Design the middle of a warehouse robot's outer shell, both sides and the deck, for 200 robots a year. From the floor point under the platform's axis, y along the robot, it rests on four M6 posts at (±205, ±116) with tops at z 323.5, and lies against tray walls at x ±278.5 that have M6 nuts at y ±129, z 122 and M10 nuts at y ±179, z 98. A platform skirt 424 mm across turns and rises through the deck. Round end walls are welded in at y ±244 up to z 187, removable hoods meet the deck at y ±226, and bumper carriers pass below z 83 beyond y ±156. A switch and a socket behind the left side (+x), at y −168, z 144 and at y −219, z 143, must be reachable. It carries no payload, only knocks and hands.

Sides and deck are one sheet of DC01, 1.5 mm thick, with four parallel folds. It needs no forming tools at this volume and has no welds along its length.

A 27 mm wide chamfer at 35° joins the deck to each side. It splits the right angle into folds of 55° and 35° and stiffens the long edges.

The deck's hole is 432 mm, which leaves a 4 mm gap round the skirt. Between this hole and each seam only 10 mm of deck is left, so that edge needs a bar beneath it, and eight 4.5 mm holes are there to screw it on.

The sides run on past the deck to y ±244, where the end walls are welded in, and are cut away below z 84 over the carriers. Two windows in the left side open onto switch and socket. The shell is powder coated after welding.

CAD program (CadQuery, mm):

```python
"""Body cover."""

import math
import cadquery as cq

HALF_W, DECK_Z, SKIN = 280, 325, 1.5
NOSE_R, NOSE_Y = 345, 40  # radius of both ends; its centre's distance from the middle
CHAMFER_X, CHAMFER_ANGLE = 253, 35
SEAM_Y, SEAM_GAP = 226, 1
SKIRT_Z = 62
BAND_Z = 84
HOOD_Z = 188
DECK_HOLE = 432
DECK_SCREW = (205, 116)  # x, y
SIDE_SCREW, SIDE_EYE = (129, 122), (179, 98)  # y, z
SWITCH_WINDOW, SOCKET_WINDOW = (-168, 144, 49, 32), (-219, 143, 31, 20)  # y, z, length, height
JOINT_X, JOINT_HOLES = 184, (22, 27)
BUMPER_END = 156
CLEAR = {3: 3.4, 4: 4.5, 5: 5.5, 6: 6.6, 8: 9, 10: 11}
SIDES = (1, -1)


def cos(a): return math.cos(math.radians(a))


def tan(a): return math.tan(math.radians(a))


def asin(v): return math.degrees(math.asin(v))


def corners(x, y):
    return [(i * x, j * y) for i in SIDES for j in SIDES]


END_ANGLE = asin((HALF_W - SKIN - 0.05) / NOSE_R)
CORNER_Y = NOSE_Y + NOSE_R * cos(END_ANGLE)
SHOULDER_Z = DECK_Z - (HALF_W - CHAMFER_X) * tan(CHAMFER_ANGLE)


def bore(d, spots, plane="XY"):
    """Tools for plain holes through all at spots on a plane."""
    return cq.Workplane(plane).pushPoints(spots).circle(d / 2).extrude(1000, both=True)


right = [(HALF_W, SKIRT_Z), (HALF_W, SHOULDER_Z), (CHAMFER_X, DECK_Z)]
cover = (
    cq.Workplane("XZ")
    .polyline(right + [(-x, z) for x, z in right[::-1]])
    .close()
    .extrude(CORNER_Y, both=True)
    .edges("|Y and (not <Z)")
    .fillet(2 * SKIN)
    .faces("|Y or <Z")
    .shell(-SKIN)
)

# room for the hoods and the bumper carriers
for y, z in ((SEAM_Y + 50, HOOD_Z - SEAM_GAP + 100), (BUMPER_END - 2 + 50, BAND_Z - 100)):
    cover = cover.cut(
        cq.Workplane("YZ")
        .pushPoints([(s * y, z) for s in SIDES])
        .rect(100, 200)
        .extrude(HALF_W + 1, both=True)
    )

for y, z, length, height in (SWITCH_WINDOW, SOCKET_WINDOW):
    cover = cover.cut(
        cq.Workplane("YZ", origin=(HALF_W, 0, 0))
        .center(y, z)
        .rect(length, height)
        .extrude(-SKIN)
    )

joint_spots = [
    (x + s * JOINT_HOLES[0] / 2, y)
    for x, y in corners(JOINT_X, SEAM_Y - JOINT_HOLES[1] / 2)
    for s in SIDES
]
result = (
    cover
    .cut(bore(DECK_HOLE, [(0, 0)]))
    .cut(bore(CLEAR[6], corners(*DECK_SCREW)))
    .cut(bore(CLEAR[4], joint_spots))
    .cut(bore(CLEAR[6] + 0.4, [(s * SIDE_SCREW[0], SIDE_SCREW[1]) for s in SIDES], "YZ"))
    .cut(bore(CLEAR[10], [(s * SIDE_EYE[0], SIDE_EYE[1]) for s in SIDES], "YZ"))
)
```
